- Job: ties together the two crossed wire bows that guard a lamp's glass globe, and takes side knocks first.
- Datum: the flat feet from which the bows hang, z = 0, down, on the lamp's axis.
- Bows: 3.5 mm stainless 316 wire, passing at 0°, 90°, 180° and 270°. Their centreline runs straight down at radius 89 to z = 17.8, then curves inwards on a 300 mm radius.
- The hoop must touch all four wires somewhere between z = 30 and z = 45.
- Glass at that level: Ø153; keep at least 5 mm clear.
- Ship's deck, salt spray, no coating.
- One per lamp, 1,500 a year.

I put the hoop outside the bows, so that a ladder meets it before the bows and the gap to the glass stays about 14 mm.

It is the same 3.5 mm stainless 316 wire as the bows. Equal wires heat alike at a resistance weld, and one metal avoids corrosion between the two.

The level is free within the band; I take 3.5° along the bows' curve, which is 36 mm down. The wires touch when their centrelines are 3.5 mm apart, so the hoop's centreline radius is 89 − 300 + 303.5 × cos 3.5° = 91.9 mm. It measures 187 mm over the outside.

The wire is rolled to a plain circle and its ends are butt welded. With no bends or ends to place, it can go on in any position round the axis.

The part in CadQuery (millimetres):

```python
"""Upper hoop, drawn about its own centre: z = 0 here lies 36.3 mm below the bows' feet."""

from math import cos, radians
import cadquery as cq

WIRE = 3.5
BOW_R = 89
FLANK_R, HOOP_ANGLE = 300, 3.5

UPPER_HOOP_R = BOW_R - FLANK_R + (FLANK_R + WIRE) * cos(radians(HOOP_ANGLE))
radius = UPPER_HOOP_R
wire = WIRE

hoop = (
    cq.Workplane("XZ")
    .moveTo(radius, 0)
    .circle(wire / 2)
    .revolve(360, (0, 0, 0), (0, 1, 0))
)

result = hoop
```
